Design the rear cover of a socket's three wire terminals. It also takes the push of plugging, 150 N. Datum: the flat back of the socket body, against which this part is screwed.

The terminals are brass cylinders, 12 mm across and 20 mm long, at radius 12.5, at 30°, 150° and 270°, counted anticlockwise as seen from the plug's side. Each has a flat 0.7 mm deep, 90° anticlockwise from its screws. Their wire ends lie 23.6 mm behind the datum. Each has two M4 × 8 set screws pointing outward, 4.3 and 12.7 mm from its wire end. A 2 mm hexagon key turns them from the side, and they must not get lost when backed off 4.5 mm. Wires are up to 10 mm² and enter from behind, 11 mm from the centre.

Insulating tubes of 13.2, 13.2 and 15.2 mm stand 3.2 mm out of the body, round the thinner contacts that run forward from the terminals. Two 2.9 mm tapping screws come through at radius 20.5, 121° and −44°, and reach 10.5 mm behind the datum. 230 V; fingers must stay out. The whole must pass a panel opening 63.5 mm wide.

The part is a cup of PA6 V0, injection moulded in one straight pull, 25.7 mm deep and 46.8 mm across at the back. It passes the panel opening easily.

- Each terminal stands in a 12.2 mm pocket with a matching flat, which keeps it from turning while its screws are tightened. The 2.1 mm floor takes the push.
- A covered channel, 4.8 mm wide, lets the set screws back off until the wire bore is clear.
- Beyond it the outer wall has a slot, 3.2 mm wide at the back and about 3.5 at the inner screw. The key passes, but neither a 4 mm screw nor a finger does. Channels and slots are open toward the body, so no slides are needed.
- Counterbores overlap the insulating tubes and lengthen the path between poles.
- Two bosses have pilot holes of 2.2 to 2.4 mm, in which the tapping screws cut their own thread.
- Wire entries are 6 mm with a flared mouth.

CAD program (FreeCAD, mm):

```python
"""Rear carrier. A cup that shrouds the terminals, with a wire entry for each pole.

The origin is in the middle of the socket's mouth, with Z out of it toward the plug.
The datum, the body's flat back, is at z = -51.6 (BACK_Z), and the wires enter at z = -77.3.
"""

import FreeCAD as App
import Part
from FreeCAD import Vector
from math import radians, sqrt, tan

WALL = 2.5
THIN_WALL = 1.6
DRAFT = 0.6
PLAY = 0.2
BLEND = 0.8
STACK_PLAY = 0.4  # where the tolerances of three mouldings add up
SLOPE = tan(radians(DRAFT))
CONTACT_R = 12.5
FLOOR_Z, FLOOR_T = -48.6, 3
NEUTRAL = (30, 6)  # angle, pin
LINE = (150, 6)
EARTH = (270, 8)
POLES = (NEUTRAL, LINE, EARTH)
REAR_WALL = 2.1
BACK_Z = FLOOR_Z - FLOOR_T
NOTCHES = (121, -44)  # angles
SCREW_R, SCREW_D, SCREW_L, PILOT_D, BOSS_D = 20.5, 2.9, 16, 2.3, 6.4
TUBE_OUT = 7.2
TUBE_END_Z = -54.8
REAR_R, REAR_Z, REAR_DRAFT = 23.4, -77.3, 3
FLUTE_W, FLUTE_ANGLE = 3.8, 134
ENTRY_D, CHANNEL_W, CHANNEL_R, SLOT_W = 6, 4.8, 21.4, 3.2  # the slots pass a 2 mm hexagon key, but no screw or finger
TAIL_Z = REAR_Z + REAR_WALL
TERMINAL_D = 12
TERMINAL_FLAT = 0.7
WIRE_X = -1.5
LEAD_IN = 0.6


def polar(radius, angle, z=0):
    turn = App.Placement(Vector(), App.Rotation(Vector(0, 0, 1), angle))
    return turn * App.Placement(Vector(radius, 0, z), App.Rotation())


def post(place, d, root_z, tip_z):
    """A drafted post or cored hole, d across at its tip."""
    height = abs(tip_z - root_z)
    root_r = d / 2 + height * SLOPE
    if tip_z < root_z:
        cone = Part.makeCone(d / 2, root_r, height, Vector(0, 0, tip_z))
    else:
        cone = Part.makeCone(root_r, d / 2, height, Vector(0, 0, root_z))
    cone.Placement = place
    return cone


def rectangle(length, width, z):
    x, y = length / 2, width / 2
    return Part.makePolygon([Vector(-x, -y, z), Vector(x, -y, z), Vector(x, y, z), Vector(-x, y, z), Vector(-x, -y, z)])


def slot(length, width, z):
    """A slot with round ends, length overall."""
    r = width / 2
    x = length / 2 - r
    return Part.Wire([
        Part.LineSegment(Vector(-x, -r, z), Vector(x, -r, z)).toShape(),
        Part.Arc(Vector(x, -r, z), Vector(x + r, 0, z), Vector(x, r, z)).toShape(),
        Part.LineSegment(Vector(x, r, z), Vector(-x, r, z)).toShape(),
        Part.Arc(Vector(-x, r, z), Vector(-x - r, 0, z), Vector(-x, -r, z)).toShape(),
    ])


def drafted(place, profile, length, width, height):
    """A block on a rectangle or slot that narrows upwards by the draft."""
    inset = 2 * height * SLOPE
    block = Part.makeLoft([profile(length, width, 0), profile(length - inset, width - inset, height)], True, True)
    block.Placement = place
    return block


def rear_cone(wall=0):
    """The rear carrier's outside, less wall."""
    front_r = REAR_R + (BACK_Z - REAR_Z) * tan(radians(REAR_DRAFT))
    cone = Part.makeCone(REAR_R - wall, front_r - wall, BACK_Z - REAR_Z - wall, Vector(0, 0, REAR_Z + wall))
    rim = min(cone.Edges, key=lambda e: e.CenterOfMass.z)
    # The seam lies where the flute is cut, so that it splits no face
    return cone.makeFillet(BLEND, [rim]).rotated(Vector(), Vector(0, 0, 1), FLUTE_ANGLE)


def terminal_room(angle):
    """A pocket keyed to the terminal's flat, a covered channel for its screws and a slot for the key."""
    sections = []
    for z in (TAIL_Z, BACK_Z):
        grow = (z - TAIL_Z) * SLOPE
        r = (TERMINAL_D + PLAY) / 2 + grow
        flat_y = r - TERMINAL_FLAT
        flat_x = sqrt(r**2 - flat_y**2)
        channel_x, channel_y = CHANNEL_R - CONTACT_R + grow, CHANNEL_W / 2 + grow
        slot_x, slot_y = REAR_R + grow, SLOT_W / 2 + grow
        start_x = sqrt(r**2 - channel_y**2)  # where the channel leaves the round
        outline = Part.makePolygon([
            Vector(start_x, -channel_y, z),
            Vector(channel_x, -channel_y, z),
            Vector(channel_x, -slot_y, z),
            Vector(slot_x, -slot_y, z),
            Vector(slot_x, slot_y, z),
            Vector(channel_x, slot_y, z),
            Vector(channel_x, channel_y, z),
            Vector(start_x, channel_y, z),
        ])
        diagonal = r * sqrt(0.5)
        sections.append(Part.Wire(outline.Edges + [
            Part.Arc(Vector(start_x, channel_y, z), Vector(diagonal, diagonal, z), Vector(flat_x, flat_y, z)).toShape(),
            Part.LineSegment(Vector(flat_x, flat_y, z), Vector(-flat_x, flat_y, z)).toShape(),
            Part.Arc(Vector(-flat_x, flat_y, z), Vector(-r, 0, z), Vector(start_x, -channel_y, z)).toShape(),
        ]))
    room = Part.makeLoft(sections, True, True)
    room.Placement = polar(CONTACT_R, angle)
    return room


height = BACK_Z - REAR_Z
cavity = rear_cone(REAR_WALL)
for angle, pin in POLES:
    cavity = cavity.cut(post(polar(CONTACT_R, angle), pin + TUBE_OUT + 2 * THIN_WALL, REAR_Z, BACK_Z))
    cavity = cavity.cut(drafted(polar(REAR_R, angle, REAR_Z), rectangle, REAR_R, pin + 2 * WALL, height))
for angle in NOTCHES:
    cavity = cavity.cut(drafted(polar(SCREW_R + BOSS_D / 2, angle, REAR_Z), slot, 2 * BOSS_D, BOSS_D, height))
# Joins the upper boss fully to the line terminal's wall
joint_place = polar(REAR_R, LINE[0], REAR_Z) * App.Placement(Vector(0, -BOSS_D, 0), App.Rotation())
cavity = cavity.cut(drafted(joint_place, rectangle, 2.5 * BOSS_D, BOSS_D, height))

carrier = rear_cone().cut(cavity)
# A flute cores out that joint from outside
carrier = carrier.cut(drafted(polar(REAR_R + 1, FLUTE_ANGLE, REAR_Z), slot, 2 * FLUTE_W, FLUTE_W, height - REAR_WALL))
for angle, pin in POLES:
    place = polar(CONTACT_R, angle)
    carrier = carrier.cut(post(place, pin + TUBE_OUT + 2 * STACK_PLAY, BACK_Z, TUBE_END_Z - STACK_PLAY))
    carrier = carrier.cut(terminal_room(angle))
    entry = Part.makeCone(ENTRY_D / 2 + LEAD_IN, ENTRY_D / 2, WALL)
    entry.Placement = polar(CONTACT_R + WIRE_X, angle, REAR_Z)
    carrier = carrier.cut(entry)
for angle in NOTCHES:
    pilot_z = FLOOR_Z + WALL - SCREW_L - 1
    carrier = carrier.cut(post(polar(SCREW_R, angle), PILOT_D - PLAY / 2, BACK_Z, pilot_z))
    carrier = carrier.cut(post(polar(SCREW_R, angle), SCREW_D, REAR_Z, pilot_z - THIN_WALL))

result = carrier
Part.show(result)
```
